- Rear half of the hollow column that carries a robot arm above the floor.
- Datum: centre of the column's foot, z up. The foot plate is at z = 0 and the top plate at z = 635.55; both are welded on.
- The top plate measures 540 × 520, and the column follows its edge. The front half meets this one on the middle plane, 260 from the back face, and is welded to it. It has two windows, 186 wide and 86 high, under hatches without gaskets; the lower window starts 36 up. Sixteen spare M8 threads go right through the top plate into the column, and the foot plate has no hole inside it.
- An air valve sits on the outside of the back face, on two M3 screws 35 apart, centred 60 to one side and 509 up. The inside is hard to reach there once the column is welded.
- Load: a tilting moment of 1,900 N m at the drives' peak, plus about 160 kg of arm and payload.
- Indoors, hosed down.
- 600 a year.

The column has to be a closed box as large as the top plate. I split it into two channels, so each half needs two bends and the pair only two upright seams; four flat plates would need four.

The half is S235 sheet, 6.35 mm thick, laser cut and bent at an inside radius of 8 to a channel 540 wide and 260 deep. Welded up, the box has a section modulus of about 6.35 × (540 × 520 + 520² / 3) = 2.36 million mm³. A hatch window takes 186 mm out of the front wall and brings that down to about 1.8 million, so 1,900 N m stresses the box by only 1.1 MPa.

The valve's screws run in M3 threads cut straight through the wall. At 6.35 mm that is more than two diameters of thread, so no nut is needed inside the closed column. Water from the hose gets in by the hatches and the top plate's spare threads. Without a drain it can stand up to 36 mm deep on the foot plate, where it rusts the column from inside. So the back has a half-round notch in the middle of its lower edge, 20 wide and 10 high. The weld to the foot plate stops at each side of the notch, and the water runs out over the plate. The notch ends 26 below the lower hatch window, so the two don't weaken the same section, and the one through the window stays the weakest.

The model, in build123d:

```python
"""Column back."""

import math
from build123d import *

PEDESTAL_H, COLUMN_W, COLUMN_D, COLUMN_T, COLUMN_BEND, TOP_T = 680, 540, 520, 6.35, 8, 25.4
FLOOR_PLATE_T = 19.05
VALVE_X, VALVE_Z, VALVE_HOLES = 60, 500, [(-17.5, 9), (17.5, 9)]  # the gripper's air valve, on the back of the column
COLUMN_DRAIN_D = 20  # a half-round notch in the back's lower edge, which the weld leaves open
HATCH_SCREWS = 212
HATCH_WINDOW = (186, 86)
COLUMN_H = PEDESTAL_H - TOP_T - FLOOR_PLATE_T
DOWN = (Align.CENTER, Align.CENTER, Align.MAX)
X = Vector(1, 0, 0)
Y = Vector(0, 1, 0)


def frame(origin, z, x):
    return Plane(origin, x_dir=x, z_dir=z).location


VALVE_SEAT = frame((VALVE_X, -COLUMN_D / 2, VALVE_Z), -Y, X)


def polar(r, angle):
    return r * math.cos(math.radians(angle)), r * math.sin(math.radians(angle))


def circle_of(d, count, start=None):
    """Places on a bolt circle, by default half a step off the x axis."""
    return [polar(d / 2, (180 / count if start is None else start) + k * 360 / count) for k in range(count)]


def holes(at, spots, d, depth):
    """Holes in the piece that is being built, down from the plane of at."""
    with Locations(*[at * Pos(*spot) for spot in spots]):
        Cylinder(d / 2, depth, align=DOWN, mode=Mode.SUBTRACT)


def column_half(windows):
    """A channel, open toward +y; two are welded edge to edge."""
    with BuildPart() as half:
        with BuildSketch():
            RectangleRounded(COLUMN_W, COLUMN_D, COLUMN_BEND + COLUMN_T)
            RectangleRounded(COLUMN_W - 2 * COLUMN_T, COLUMN_D - 2 * COLUMN_T, COLUMN_BEND, mode=Mode.SUBTRACT)
            Rectangle(COLUMN_W, COLUMN_D, align=(Align.CENTER, Align.MIN), mode=Mode.SUBTRACT)
        extrude(amount=COLUMN_H)
        for z in windows:
            seat = frame((0, -COLUMN_D / 2, z - FLOOR_PLATE_T), -Y, X)
            with BuildSketch(Plane(seat)):
                RectangleRounded(*HATCH_WINDOW, 10)
            extrude(amount=-COLUMN_T, mode=Mode.SUBTRACT)
            holes(seat, circle_of(HATCH_SCREWS, 2, 0), 6, COLUMN_T)
    return half.part


with BuildPart() as back:
    add(column_half(()))
    holes(VALVE_SEAT, VALVE_HOLES, 3, COLUMN_T)
    holes(frame((0, -COLUMN_D / 2, 0), -Y, X), [(0, 0)], COLUMN_DRAIN_D, COLUMN_T)  # its lower half falls below the edge

result = back.part
```
